Clean water must be spread evenly over a mop roller, 42 mm thick and 257 mm long, that turns under a moulded PC-ABS roof. From the robot's centre on the floor (x forward, y left, z up), the roller's axis lies at x −88.5, z 21, from y −188 to 69.5. The roof's underside is flat at z 47.6 forward of x −85. Ahead of x −64 it is taken up by bosses, except between y 21 and 40. Water enters through the roof at x −59, y 30 from a 2.4 mm bore, in pulses of 150 ml/min. The roof has two locating pegs, 2.4 mm thick and 2 mm long, at x −70, y −150 and 55. Nothing may leak along the roof. 200,000 a year.

Holes along one plain channel would feed the near end first. Here the channel forks five times instead, so each of the 32 jets lies equally far from the inlet. They are 1 mm wide and 7.9 mm apart.

Equal length isn't enough at small flows, because water holds back in a dry hole until about 0.3 kPa pushes it through. The last three forks are therefore at most 0.4 mm deep. They take an estimated 2.5 kPa at 150 ml/min, which should start at least one jet of each last pair, but not surely both. Once one runs, only the 3.9 mm of groove between it and the fork keep up the pressure on the other. If they were 1 mm wide and 0.4 mm deep like the rest, they would take about 0.15 kPa at the pair's 9.4 ml/min, half of what is needed, and up to 16 jets might stay dry. The last fork's grooves along the row of jets are therefore 0.5 mm wide and 0.3 mm deep. The 2.9 mm of each that lie clear of fork and jet take about 0.65 kPa, or 0.45 if the weld leaves the plate 0.05 mm off the roof. That every jet then starts is to be tested.

The grooves are open on top, and the roof closes them. A flat plate 2.4 mm thick can then be moulded without side cores, in the roof's own PC-ABS, and welded on tight. Ultrasound doesn't weld flat faces tight, so a pointed ridge, 0.3 mm high and 0.4 mm wide at its foot, runs round the grooves and their ends, with a single one midway between neighbouring grooves, and round the inlet at 5 mm across. It stays at least 0.5 mm clear of the grooves' edges, as its melt could choke them. To leave room for it, the groove from the inlet is only 1.2 mm wide. The jets stand at x −81.5, as the roof curves away behind x −85, and the water falls 4.4 mm onto the pile. A short arm reaches the inlet between the bosses. One peg has a round hole and the other a slot, which takes up moulding tolerance over the length.

CAD program (build123d, mm):

```python
"""Rinse manifold. Its grooves fork five times, so that the way to each jet is equally long. The last three forks are shallow, and meter
the pump's pulses of 150 ml/min with about 2.5 kPa. The last fork's arms are narrower still: when one jet of a pair runs alone, its arm
takes about 0.65 kPa, twice what starts the dry one. A ridge round the grooves melts into the roof when the plate is welded on."""

from math import acos, atan2, cos, degrees, hypot, radians, sin
from build123d import *

DRAFT = 1
MID = 2.4
CARRIAGE_TOP = 50
PIPE_X = -59
FEED_Y = 30
JETS = 32
FITTING_BORE = 2.4


def outline(*corners):
    """A polygon; a third number rounds that corner."""
    face = Face(Wire.make_polygon([c[:2] for c in corners]))
    for x, y, r in (c for c in corners if len(c) > 2 and c[2]):
        face = face.fillet_2d(r, [face.vertices().sort_by_distance((x, y))[0]])
    return face if face.normal_at().Z > 0 else -face


def rect(x0, x1, y0, y1, r=0):
    return outline((x0, y0, r), (x1, y0, r), (x1, y1, r), (x0, y1, r))


def grown(box, by):
    return box[0] - by, box[1] + by, box[2] - by, box[3] + by


def disc(d, x=0, y=0):
    return Face(Wire.make_circle(d / 2, Plane((x, y, 0))))


def discs(d, places):
    return [disc(d, *p) for p in places]


def polar(r, angle, about=(0, 0)):
    return about[0] + r * cos(radians(angle)), about[1] + r * sin(radians(angle))


def bearing_of(a, b):
    return degrees(atan2(b[1] - a[1], b[0] - a[0]))


def hull(circles, grow=0):
    """The taut outline round circles (x, y, r)."""
    reach = lambda c, a: c[0] * cos(radians(a)) + c[1] * sin(radians(a)) + c[2]
    outermost = [max(circles, key=lambda c: reach(c, a / 2)) for a in range(720)]
    ring = [c for k, c in enumerate(outermost) if c != outermost[k - 1]]
    pairs = list(zip(ring, ring[1:] + ring[:1]))
    normals = [bearing_of(a, b) - degrees(acos((a[2] - b[2]) / hypot(b[0] - a[0], b[1] - a[1]))) for a, b in pairs]
    edges = []
    for k, (a, b) in enumerate(pairs):
        sweep = (normals[k] - normals[k - 1]) % 360
        edges.append(Edge.make_three_point_arc(*(polar(a[2] + grow, normals[k - 1] + sweep * f, a) for f in (0, 0.5, 1))))
        edges.append(Edge.make_line(polar(a[2] + grow, normals[k], a), polar(b[2] + grow, normals[k], b)))
    return Face(Wire(edges))


def stadium(a, b, d):
    return hull([(*a, d / 2), (*b, d / 2)])


PLANES = {"z": (Plane.XY, 1), "y": (Plane.XZ, -1), "x": (Plane.YZ, 1)}


def pad(sketch, start, end, draft=DRAFT, on="z", mode=Mode.ADD):
    """Extrudes from one level to another, narrowing by the draft."""
    plane, sense = PLANES[on] if isinstance(on, str) else (on, 1)
    base = plane.offset(sense * start)
    way = plane.z_dir * sense * (1 if end > start else -1)
    faces = [base * f for s in (sketch if isinstance(sketch, list) else [sketch]) for f in s.faces()]
    if not draft:
        return extrude(faces, abs(end - start), dir=way, mode=mode)
    prisms = extrude(faces, abs(end - start), dir=way, mode=Mode.PRIVATE).solids()
    flanks = lambda prism: [f for f in prism.faces() if abs(f.normal_at().dot(way)) < 0.5]
    return add([p.draft(flanks(p), Plane(base.origin, z_dir=way), draft) for p in prisms], mode=mode)


def pocket(sketch, start, end, draft=DRAFT, on="z"):
    pad(sketch, start, end, draft, on, Mode.SUBTRACT)


def holes(d, places, start, end, on="z"):
    pocket(discs(d, places), start, end, 0, on)


JET_X, JET_Y, LANE, FORKS = -81.5, (-181, 63), 2.6, 5
MANIFOLD_PEGS = [(-70, -150), (-70, 55)]
RIDGE_H, RIDGE_FOOT, RIDGE_TIP, RIDGE_D = 0.3, 0.4, 0.05, 5  # the weld ridge: its height, its widths, and its ring round the inlet

top, middle, span = CARRIAGE_TOP - MID, sum(JET_Y) / 2, (JET_Y[1] - JET_Y[0]) * JETS / (JETS - 1)
lane = lambda level: JET_X + LANE * (FORKS - level)
groove = lambda x0, x1, y0, y1, w=1: rect(*grown((x0, x1, y0, y1), w / 2))
runs = [(lane(0), lane(0), middle, FEED_Y), (lane(0), PIPE_X, FEED_Y, FEED_Y)]  # the grooves' axes
lean = degrees(atan2((RIDGE_FOOT - RIDGE_TIP) / 2, RIDGE_H))
with BuildPart() as manifold:
    pad([rect(JET_X - 2.2, lane(0) + 2.2, JET_Y[0] - 2.2, JET_Y[1] + 2.2, 1), rect(lane(0), PIPE_X + 3.6, FEED_Y - 3.6, FEED_Y + 3.6, 1)], top, top - MID, 0)
    pocket([*(groove(*run, 1.2) for run in runs), disc(FITTING_BORE, PIPE_X, FEED_Y)], top, top - 1.2, 0)
    forks = [middle]
    for level in range(1, FORKS + 1):
        x, reach = lane(level), span / 2 ** (level + 1)
        feeds, arms = [(x, x + LANE, y, y) for y in forks], [(x, x, y - reach, y + reach) for y in forks]
        depth = 1.2 if level < 3 else 0.4
        arm_w, arm_depth = (1, depth) if level < FORKS else (0.5, 0.3)  # the last arms keep up the pressure on a dry jet
        pocket([groove(*run) for run in feeds], top, top - depth, 0)
        pocket([groove(*run, arm_w) for run in arms], top, top - arm_depth, 0)
        runs += feeds + arms
        forks = [y + side * reach for y in forks for side in (-1, 1)]
    holes(1, [(JET_X, y) for y in forks], top, top - MID)
    pocket([disc(2.5, *MANIFOLD_PEGS[1]), stadium(*((MANIFOLD_PEGS[0][0], MANIFOLD_PEGS[0][1] + v) for v in (-0.5, 0.5)), 2.5)], top, top - MID, 0)
    with BuildPart(mode=Mode.PRIVATE) as ridge:  # half a lane from the grooves' axes, so that neighbours share one
        pad([*(groove(*run, LANE + RIDGE_FOOT) for run in runs), disc(RIDGE_D + RIDGE_FOOT, PIPE_X, FEED_Y)], top, top + RIDGE_H, lean)
        pocket([*(groove(*run, LANE - RIDGE_TIP) for run in runs), disc(RIDGE_D - RIDGE_TIP, PIPE_X, FEED_Y)], top + RIDGE_H, top, lean)
    add(ridge.part)

result = manifold.part
```
